Spray liquid goes into a drone's HDPE tank through this part, which stands on the tank's flat top around a 76 mm hole. It has to become one leak-tight piece with the tank. A screw cap with an M84 × 3 thread closes it and seals on its top edge with a flat gasket, 73 to 85 mm across. The cap's skirt reaches 17.3 mm below that edge, and its thread begins 4.3 mm below it. A strainer basket hangs inside by a rim that tapers from 75 to 71.8 mm over 3 mm of height. The clear opening must be at least 60 mm. Farm chemicals wet every surface, and the tank holds up to 0.03 bar. Make 1,000 a year.

HDPE is the natural choice because it welds to the HDPE tank and stands up to the same liquids. The neck is round, so it can be spin-welded: a flange 96 mm across and 3 mm thick lies on the tank, and a short spigot of 75.8 mm centres it in the hole.

It is moulded, and its thread is turned afterwards. At 1,000 a year that is simpler than a mould that splits round the thread, and it leaves no parting line across the threads.

The neck is 22 mm high, so the cap's skirt ends 0.7 mm above the 1 mm step that the relief leaves on the flange, and the gasket always seats first. The thread fills the upper 11 mm and meets the cap's over about two turns. A relief below it gives the tool room to run out, and still leaves a wall of at least 2.4 mm. Inside, a conical step carries the strainer's rim. The bore there is 71.8 mm.

The part in build123d (millimetres):

```python
"""Filler neck. Spin-welded into the tank's top, which is z = 0; the neck's top edge is z = 22."""

from build123d import *

FILLER_HOLE = 76
NECK_D = 84
NECK_H = 22
NECK_FLANGE = 3
ADD = Mode.ADD
UPRIGHT = Plane.XZ  # a sketch in (x, z), drawn along -y


def outline(points, inset=0):
    """A sketch through corners (x, y) or (x, y, radius)."""
    area = sum(a[0] * b[1] - b[0] * a[1] for a, b in zip(points, [*points[1:], points[0]]))
    with BuildSketch() as sketch:
        Polygon(*[p[:2] for p in (points if area > 0 else points[::-1])], align=None)
        if inset:
            offset(amount=-inset, kind=Kind.INTERSECTION)
        for p in points:
            if len(p) > 2 and p[2] > inset:
                fillet(sketch.vertices().sort_by_distance((p[0], p[1], 0))[0], p[2] - inset)
    return sketch.sketch.face()


def spun(profile, mode=ADD):
    """A profile of (radius, z) turned about z."""
    revolve(UPRIGHT * outline(profile), Axis.Z, mode=mode)


NECK_THREAD, NECK_RELIEF = NECK_FLANGE + 8, NECK_FLANGE + 1
moulded = False

r, spigot = NECK_D / 2, FILLER_HOLE / 2 - 0.1
outside = [(r + 0.45, NECK_FLANGE), (r + 0.2, NECK_H)] if moulded else [(r + 0.45, NECK_FLANGE), (r + 0.44, NECK_RELIEF), (r - 2, NECK_RELIEF), (r - 2, NECK_THREAD - 1), (r, NECK_THREAD - 1), (r, NECK_H - 1.5), (r - 1.5, NECK_H)]
with BuildPart() as neck:
    spun([(spigot - 2, -3), (spigot, -3), (spigot, 0), (r + 6, 0), (r + 6, NECK_FLANGE), *outside, (r - 4.2, NECK_H), (r - 4.5, NECK_FLANGE + 1), (spigot - 2, 1)])

result = neck.part
```
